Visitors look straight at an android's neck, so its cover must pass for skin while the head turns ±50°, nods ±25° and tilts ±15°.

At the bottom it holds on a rigid collar rim, about 160 mm wide and 117 mm deep. The rim has a groove 3 mm high and 1.5 mm deep all round; its lower edge is the datum for heights. On each side a collar plate covers the rim, and two ribs under it pinch the skin on the rim. In front, the breastplate's neckline lies 33 mm below the datum, and skin must show down to it.

At the top it meets the face's skin under the jaw, about 65 mm up in front and rising to about 116 mm behind the jaw. There the neck is about 88 mm wide and 99 mm deep, and its front lies 60 mm ahead of the upright axis that the head turns about. At the nape a clamp 36 mm wide grips it and takes it along with the head.

It has to come off for service. Room temperature, 50 a year.

Turning the head 50° shifts the top in front by about 0.87 × 60 = 52 mm against the collar, over 65 mm of height; behind the jaw it shifts less, over 116 mm. Only a very soft elastomer follows that, so I cast it in silicone, 2.5 mm thick, in a two-part mould round a core.

The lower rim isn't glued. A bead 3 mm high and 1.5 mm thick runs round the inside and hooks into the collar's groove, and the skin is made slightly small, so that it sits stretched. With the collar plates off and the clamp at the nape undone, it can be pulled off again.

In front a bib runs on behind the breastplate to 42 mm below the datum, 9 mm lower than its neckline, so no edge shows. The top edge is cut on the slant of the jaw, as a plain edge to bond to the face. Neck muscles, the pit between them and the collarbones are modelled on the outside.

The model, in CadQuery:

```python
"""Neck skin. Cast apart from the face and bonded to it under the jaw with silicone adhesive.
The datum, the lower edge of the collar's groove, lies at z = 1462; the front is toward -y."""

import math
import cadquery as cq

COLLAR_Z = 1459
BEAD_HIGH = 1.5
BEAD_WIDE = 3
NECK_WALL = 2.5
NECK = [(1410, 0, 98, -92, 72, 3.2, 3, -4), (1438, 0, 96, -75, 66, 3.1, 2.8, -4), (1460, 0, 86, -64, 59, 2.7, 2.4, -3), (1475, 0, 68, -61, 52, 2.3, 2.1, -3), (1490, 0, 53, -61, 43, 2.1, 2, -7), (1510, 0, 46, -63, 36, 2, 2, -11),
        (1540, 0, 44, -67, 32, 2, 2, -16), (1600, 0, 45, -71, 30, 2, 2, -19)]
NECK_EDGE = [(-120, 1420), (-50, 1420), (-50, COLLAR_Z + 3), (90, COLLAR_Z + 3), (90, 1585), (25, 1578), (-76, 1521), (-120, 1521)]  # y, z


def value_at(table, u):
    """The value at u in a table of (u, value), straight between its entries and level beyond its ends."""
    u = min(max(u, table[0][0]), table[-1][0])
    (a, p), (b, q) = next(pair for pair in zip(table, table[1:]) if u <= pair[1][0])
    return p + (q - p) * (u - a) / (b - a)


def bell(*terms):
    """A smooth hill of height 1; each term is (distance, width)."""
    return math.exp(-sum((distance / width) ** 2 for distance, width in terms))


def evened(rows, count):
    """Rows at even steps, on curves that pass through the given ones and never overshoot them."""
    steps = [math.hypot(b[0] - a[0], max(abs(v - u) for u, v in zip(a[1:5], b[1:5]))) for a, b in zip(rows, rows[1:])]
    rates = [[(v - u) / h for u, v in zip(a, b)] for a, b, h in zip(rows, rows[1:], steps)]
    slopes = [rates[0], *([2 * p * q / (p + q) if p * q > 0 else 0 for p, q in zip(a, b)] for a, b in zip(rates, rates[1:])), rates[-1]]
    out = []
    for i in range(count):
        s, k = i * sum(steps) / (count - 1), 0
        while k < len(steps) - 1 and s > steps[k]:
            s, k = s - steps[k], k + 1
        t, h = s / steps[k], steps[k]
        out.append([(1 + 2 * t) * (1 - t) ** 2 * a + t * (1 - t) ** 2 * h * p + t * t * (3 - 2 * t) * b + t * t * (t - 1) * h * q for a, b, p, q in zip(rows[k], rows[k + 1], slopes[k], slopes[k + 1])])
    return out


def rings_of(rows, count, points, form, crowd=0.0):
    """Rings of points through rows (z, middle x, half width, front y, back y, fullness in front, fullness behind, y of the widest line).
    Fullness 2 is an ellipse, 3 is full. form moves each point; crowd gathers the points toward the front."""
    rings = []
    for z, x, half, front, back, n_front, n_back, mid in evened(rows, count):
        ring = []
        for k in range(points):
            turn = math.tau * k / points - math.pi
            turn -= crowd * math.sin(turn)
            across, ahead = math.sin(turn), math.cos(turn)
            depth, n = (front - mid, n_front) if ahead > 0 else (mid - back, n_back)
            reach = (abs(across) ** n + abs(ahead) ** n) ** (-1 / n)
            ring.append(cq.Vector(*form(x + half * across * reach, mid + depth * ahead * reach, z)))
        rings.append(ring)
    return rings


def sculpted(rings, wall=0.0):
    """The smooth solid through rings, or the room inside it behind a wall."""
    wires, last = [], len(rings) - 1
    for i, ring in enumerate(rings):
        below, above = rings[max(i - 1, 0)], rings[min(i + 1, last)]
        points = [p - (ring[(k + 1) % len(ring)] - ring[k - 1]).cross(above[k] - below[k]).normalized() * wall for k, p in enumerate(ring)]
        if i in (0, last):
            points = [cq.Vector(p.x, p.y, ring[0].z + (-wall if i else wall)) for p in points]
        edge = cq.Edge.makeSpline(points, periodic=True, parameters=list(range(len(points) + 1)))
        wires.append(cq.Wire.assembleEdges([edge]))
    return cq.Workplane(obj=cq.Solid.makeLoft(wires))


def slab(body, low, high):
    return body.intersect(cq.Workplane(origin=(0, 0, low)).box(300, 300, high - low, centered=(True, True, False)))


def neck_form(x, y, z):
    """The two neck muscles, the pit between them and the collarbones."""
    muscle = 2.5 * bell((abs(x) - value_at([(1455, 12), (1530, 34)], z), 9), (z - 1485, 34))
    return x, y - (y < -20) * value_at([(-45, 1), (-20, 0)], y) * (muscle - 3 * bell((x, 9), (z - 1466, 10)) + 1.5 * bell((abs(x) - 32, 18), (z - 1456, 6))), z


def neck_body(wall=0.0):
    return sculpted(rings_of(NECK, 24, 48, neck_form, crowd=0.3), wall)


def neck_room(low, high):
    """The inside of the neck's skin between two heights, which leaves a bead all round on the collar's rim."""
    bead = COLLAR_Z + 3
    room = neck_body(NECK_WALL)
    return (
        slab(room, low, bead)
        .union(slab(neck_body(NECK_WALL + BEAD_HIGH), bead, bead + BEAD_WIDE))
        .union(slab(room, bead + BEAD_WIDE, high))
    )


neck_region = cq.Workplane("YZ").polyline(NECK_EDGE).close().extrude(400, both=True)

result = neck_body().intersect(neck_region).cut(neck_room(NECK[0][0], NECK[-1][0]))
```
